- Job: carry one end of each of a track's five bottom rollers, so that their M16 bolts only clamp.
- Needed: 160 a year, four to a machine, the same piece on inner and outer walls.
- Datum: the front roller's axis, with heights from the ground. Axes lie at x = 0, -250, -500, -750 and -1,000, all 107.7 high.
- Each roller ends in a fixed round collar, 66 in diameter and 22 long, pushed up from below. The collar's outer end has a 2 mm chamfer, and at the outer wall a shim of 0.5, 1 or 1.5 lies between collar and wall.
- The bar stands against a beam wall and is welded to it. The wall's lower edge is 80 high; its front edge rises from (12, 80) through (34, 106) to (118, 216).
- The outer wall has 30 mm flushing holes at x = -125 and -625, 132 high.
- Five 8 mm webs stand across the beam and are welded to both bars of a pair, at x = -70, -180, -430, -670 and -830.
- Worst load: a skid turn on one roller, 18.6 kN up and 13 kN sideways at the ground; the bars of a pair are 150 apart.
- Mud, stones and water.

The sideways force tips the roller, so one bar takes nearly all of the weight: 18.6 / 2 + 13 × 107.7 / 150 = 18.6 kN.

A laser-cut bar of 8 mm S355 with five notches, open downward, seats the collars on their upper side. Each notch is 66.5 wide, half a millimetre over the collar, and its crown touches the collar's top. That leaves 24 mm of steel above it. Sheared on both sides of a notch, this strip sees 18,600 / (2 × 24.3 × 8) = 48 MPa. Chamfer and thickest shim leave the collar 4.5 mm of the bar's 8 to bear on, so it presses on the seat with 18,600 / (66 × 4.5) = 63 MPa. The sideways force also bends bars and walls, and this governs: with the webs that tie the pair, the skid turn brings 270 MPa, against a yield of 355.

The lower corners have 4 mm chamfers, so a heavy roller finds its place from below. At the front the bar's lower edge steps up to 130 and its end slopes, which keeps it behind the wall's edge; the front roller's seat therefore has a full flank only at the rear. Two 30 mm holes continue the outer wall's flushing holes.

CAD program (FreeCAD, mm):

```python
"""Saddle bar. x is forward, with the front roller's axis at x = 600; y is the height from the ground."""

import FreeCAD as App
import Part
from FreeCAD import Vector

CARCASS_T = 28
LUG_H = 24
ROLLERS, ROLLER_PITCH, ROLLER_R, FRONT_ROLLER_X = 5, 250, 56, 600
RUBBER_GIVE = 0.3
ROLLER_Z = ROLLER_R + CARCASS_T + LUG_H - RUBBER_GIVE
ROLLER_X = [FRONT_ROLLER_X - k * ROLLER_PITCH for k in range(ROLLERS)]
TIE_X = [x - ROLLER_PITCH / 2 for x in ROLLER_X[:3]]
FLUSH_HOLE_Z, FLUSH_HOLE_D = 132, 30
SADDLE_T, SADDLE_BOTTOM, SADDLE_TOP, SADDLE_PLAY, SADDLE_LEAD_IN = 8, 92, 165, 0.5, 4
SADDLE_OUTLINE = [(ROLLER_X[-1] - 58, SADDLE_BOTTOM), (FRONT_ROLLER_X, SADDLE_BOTTOM), (FRONT_ROLLER_X, SADDLE_TOP - 35), (FRONT_ROLLER_X + 42, SADDLE_TOP - 35),
                  (FRONT_ROLLER_X + 68, SADDLE_TOP), (ROLLER_X[-1] - 58, SADDLE_TOP)]
COLLAR_D = 66

width = COLLAR_D + SADDLE_PLAY


def slot(x):
    """A round-topped slot for a roller's collar, open at the bar's bottom."""
    r = width / 2
    y = ROLLER_Z - SADDLE_PLAY / 2
    low = SADDLE_BOTTOM - 10
    z = -SADDLE_T / 2 - 1
    left, right = Vector(x - r, y, z), Vector(x + r, y, z)
    low_left, low_right = Vector(x - r, low, z), Vector(x + r, low, z)
    wire = Part.Wire([
        Part.LineSegment(low_left, low_right).toShape(),
        Part.LineSegment(low_right, right).toShape(),
        Part.Arc(right, Vector(x, y + r, z), left).toShape(),
        Part.LineSegment(left, low_left).toShape(),
    ])
    return Part.Face(wire).extrude(Vector(0, 0, SADDLE_T + 2))


points = [Vector(x, y, -SADDLE_T / 2) for x, y in SADDLE_OUTLINE]
bar = Part.Face(Part.makePolygon(points + points[:1])).extrude(Vector(0, 0, SADDLE_T))
for x in ROLLER_X:
    bar = bar.cut(slot(x))

# lead-in on every corner along the bottom
corners = [e for e in bar.Edges
           if abs(e.CenterOfMass.y - SADDLE_BOTTOM) < 0.01 and abs(e.CenterOfMass.z) < 0.01
           and abs(e.Length - SADDLE_T) < 0.01]
bar = bar.makeChamfer(SADDLE_LEAD_IN, corners)

for x in TIE_X[::2]:
    bar = bar.cut(Part.makeCylinder(FLUSH_HOLE_D / 2, SADDLE_T + 2, Vector(x, FLUSH_HOLE_Z, -SADDLE_T / 2 - 1)))

result = bar
Part.show(result)
```
